A push-pull latch holds a drawer front to a fixed tab, and this part is its spreading half: it stays in the drawer front, guides a plunger and must grip the tab only while the plunger is pushed in. Along the latch axis, in mm behind the drawer's front face, it sits in a coated hole 7.56 across that ends at 3.44, and reaches through a coated hole 8.16 across in the tab, whose rear face is at 6.2; the plunger has a 5.0 shank that moves 4, with a 4.5 waist at 9.1 to 10.9 when pushed in and a 2.6 groove at 10.3 to 10.9 when pulled out. A cord can pull the front forwards with 70 N on one latch, indoors, and 10,000 are needed a year.

The legs must bend at every use, so the grommet is moulded in acetal. The mould parts along the axis, which forms barbs and slits, and a side core makes the bore.

Two prongs 10.8 mm long end in jaws 3.2 mm apart. Over the groove they are relaxed, and their 8.1 mm hooks pass the tab's hole. The plunger's 4.5 mm waist spreads each jaw by 0.65 mm, which puts the hooks an estimated 0.3 to 0.4 mm behind the tab, still to be tested.

Two cheeks 5 mm long stand between the prongs and guide the shank without stiffening them. Barbs 8.2 mm across start at 3.7 mm and catch 0.32 mm a side behind the hole. An 11 mm flange in front takes the forward pull, so the barbs don't; 70 N over both prongs is about 11 MPa in plain tension. That doesn't prove the hold: the hooks' backs slope at 45 degrees, so the pull also presses each prong inward, with up to 35 N before friction, and bends it between flange and jaw. By a rough sum this adds 40 to 90 MPa, where acetal yields at about 65, and a hook that gives way by its 0.3 to 0.4 mm lets go. Before the mould is made, the hooks' backs must be cut to 20 degrees off square, with their outer edge still at 6.8 mm. That leaves at most 13 N of inward push on each prong, which by a rough sum gives way by about 0.2 mm. Fully square backs could catch with the plunger pulled out, as the relaxed hooks clear the tab's hole by only 0.03 mm a side; the slope folds them in. One latch must then be pulled with 70 N, and another opened after a long time shut.

The model, in FreeCAD:

```python
"""Latch grommet. Barbs on its two prongs and two cheeks hold it in the plate; the prongs' hooks spread behind the latch tab."""

import FreeCAD as App
import Part
from FreeCAD import Vector

T = 1.2  # housing and front plate
TAB_Y = 5
LATCH_COLLAR = 2.1  # drawn from the plate; it sets the grommet's barbs far enough from their roots to bend
SNAP_ROOM = 0.4  # between the bare collar and the barbs; the powder takes its share
GROMMET_D, GROMMET_T = 11, 1.6
SLEEVE_D, WAIST_D, BORE_D, BARB_D, HOOK_D = 7.4, 6.9, 5.2, 8.2, 8.1
BARB_Y, HOOK_Y = T + LATCH_COLLAR + SNAP_ROOM, TAB_Y + T  # behind collar and tab
PRONG_L, PRONG_W, SLIT = 10.8, 4.2, 4.6
CHEEK_L, CHEEK_W = 5, 2.6  # two short fingers that guide the plunger between the prongs
JAW_GAP, RAMP_Y, JAW_Y = 3.2, 8.2, 10.2

ORIGIN, Y_AXIS = Vector(0, 0, 0), Vector(0, 1, 0)


def make_face(points, z=0):
    """A flat face in XY from its corners."""
    corners = [Vector(x, y, z) for x, y in points]
    return Part.Face(Part.makePolygon(corners + corners[:1]))


def make_turned(points):
    """A solid turned about Y, with its seam at 45 degrees, between prongs and cheeks."""
    return make_face(points).rotated(ORIGIN, Y_AXIS, 45).revolve(ORIGIN, Y_AXIS, 360)


def make_grommet_bore(shank=1):
    """The drafted bore, which ends in the jaws' ramp; it runs on for 'shank' in front of the flange."""
    mouth = BORE_D / 2 + 0.1
    return make_turned([
        (0, -GROMMET_T - shank), (mouth, -GROMMET_T - shank), (mouth, -GROMMET_T), (BORE_D / 2, RAMP_Y),
        (BORE_D / 2 - 0.55, RAMP_Y + 1), (0, RAMP_Y + 1)])


waist, barb, hook = WAIST_D / 2, BARB_D / 2, HOOK_D / 2
grommet = make_turned([
    (0, 0), (SLEEVE_D / 2, 0), (waist, BARB_Y), (barb, BARB_Y), (barb, BARB_Y + 0.25), (waist, CHEEK_L),
    (waist, HOOK_Y), (hook, HOOK_Y + 0.6), (hook, RAMP_Y), (2.8, PRONG_L), (0, PRONG_L)])
prongs = Part.makeBox(GROMMET_D, PRONG_L, PRONG_W, Vector(-GROMMET_D / 2, 0, -PRONG_W / 2))
cheeks = Part.makeBox(CHEEK_W, PRONG_L, GROMMET_D, Vector(-CHEEK_W / 2, 0, -GROMMET_D / 2))
cross = prongs.fuse(cheeks)

# the slit passes the cheeks and narrows to the jaws at 30 degrees
half = [(CHEEK_W / 2, CHEEK_L), (CHEEK_W / 2, 0), (SLIT / 2, 0), (SLIT / 2, JAW_Y - 1.2), (JAW_GAP / 2, JAW_Y),
        (JAW_GAP / 2, PRONG_L)]
slit = make_face(half + [(-x, y) for x, y in reversed(half)], -GROMMET_D).extrude(Vector(0, 0, 2 * GROMMET_D))

flange = Part.makeCylinder(GROMMET_D / 2, GROMMET_T, Vector(0, -GROMMET_T, 0), Y_AXIS)
front_edges = [e for e in flange.Edges if e.CenterOfMass.y < -GROMMET_T + 0.01]
flange = flange.makeFillet(0.8, front_edges)

result = grommet.common(cross).cut(slit).fuse(flange).cut(make_grommet_bore()).removeSplitter()
Part.show(result)
```
